Design the hand lever that draws a drone's arm shut and keeps it there against 600 N. It turns on a 6 mm pin between link cheeks 20.6 mm apart; from that pin, with x along the arm outward and y toward the arm, the catch's hollow seat of 3.6 mm radius faces it at x = -17.5 with its centre at y = -1.1, and the link's back plate lies at y = -9. A keeper from x = 44 to 58 supports it at y = 20 and hooks over it at y = 12, between jaws 20.2 mm apart, while the arm's surface is at y = 23; a gloved hand must manage with under 80 N, outdoors in fertiliser spray, on 4,000 levers a year.

Everything that matters here is one side view, so I mill the profile from flat bar, 20 mm wide, in 6061-T6 and anodise it. That width runs between the cheeks with 0.3 mm a side and fits the keeper's jaws.

The nose has a 3.5 mm radius to suit the seat. Its centre is 14 mm from the pin and 1.1 mm past the line of pull, so the lever goes over centre about 4.5° before it is shut, and the 600 N then keeps it there. A heel 0.4 mm off the back plate stops it 2° further on.

Between y = 12 and 20 the tail is 8 mm thick, with a flat for the keeper's hooks. Beyond that it kicks away from the arm, which leaves 16 mm at the tip for a finger. The tip is about 85 mm from the pin. I expect 35 to 55 N there with a greased seat, to be tried with gloves.

The part in build123d (millimetres):

```python
"""Lock lever."""

import math
from build123d import *

CUT = Mode.SUBTRACT
SIDES = (-1, 1)  # clockwise, anticlockwise
LOCK_PIN = 6
LEVER_W = 20
LEVER_NOSE = (-14, -1.1)
LEVER_NOSE_R = 3.5
LEVER_HEEL = (-12, -8.6, 0.6)  # meets the link's web 2 degrees past shut, so that an unhooked lever stands off its keeper
LEVER_TAIL = [(5, -8.6, 10), (40, 12, 25), (62, 12, 15), (84, 1, 2), (87, 7, 2), (64, 20, 20), (34, 20, 30), (12, 7.5, 8), (-1, 7.5, 8)]


def corner_arcs(points, r=0):
    """For each corner (x, y) or (x, y, radius) of an outline: where its arc starts, its middle, its end, and its radius (negative clockwise)."""
    spots, out = [Vector(p[0], p[1]) for p in points], []
    for k, here in enumerate(spots):
        radius = points[k][2] if len(points[k]) > 2 else r
        back, on = (spots[k - 1] - here).normalized(), (spots[(k + 1) % len(spots)] - here).normalized()
        half = math.radians(back.get_angle(on)) / 2
        reach = radius / math.tan(half)
        middle = here + (back + on).normalized() * (radius / math.sin(half) - radius) if radius else here
        out.append((here + back * reach, middle, here + on * reach, math.copysign(radius, on.cross(back).Z)))
    return out


def laid(wire, z, on):
    face = Face(wire)
    return (on.location if isinstance(on, Plane) else on) * Pos(0, 0, z) * (face if face.normal_at().Z > 0 else -face)


def outline(points, r=0, z=0, on=Plane.XY):
    arcs, edges = corner_arcs(points, r), []
    for (a, middle, b, radius), following in zip(arcs, arcs[1:] + arcs[:1]):
        if radius:
            edges.append(Edge.make_three_point_arc(a, middle, b))
        if (following[0] - b).length > 1e-6:
            edges.append(Edge.make_line(b, following[0]))
    return laid(Wire(edges), z, on)


def disc(d, at=(0, 0), z=0, on=Plane.XY):
    return laid(Wire.make_circle(d / 2, Plane((at[0], at[1], 0))), z, on)


def lever_outline():
    """The nose is a circle between tangents from the heel and from the hub."""
    nose, ends = Vector(*LEVER_NOSE), [Vector(*p[:2]) for p in (LEVER_TAIL[-1], LEVER_HEEL)]
    flanks = [Axis(end, (nose - end).rotate(Axis.Z, hand * math.degrees(math.asin(LEVER_NOSE_R / (nose - end).length)))) for end, hand in zip(ends, SIDES)]
    apex = flanks[0].intersect(flanks[1])
    return [(apex.X, apex.Y, LEVER_NOSE_R), LEVER_HEEL, *LEVER_TAIL]


with BuildPart() as lever:
    extrude(outline(lever_outline()), LEVER_W / 2, both=True)
    extrude(disc(LOCK_PIN + 0.1), LEVER_W, both=True, mode=CUT)

result = lever.part
```
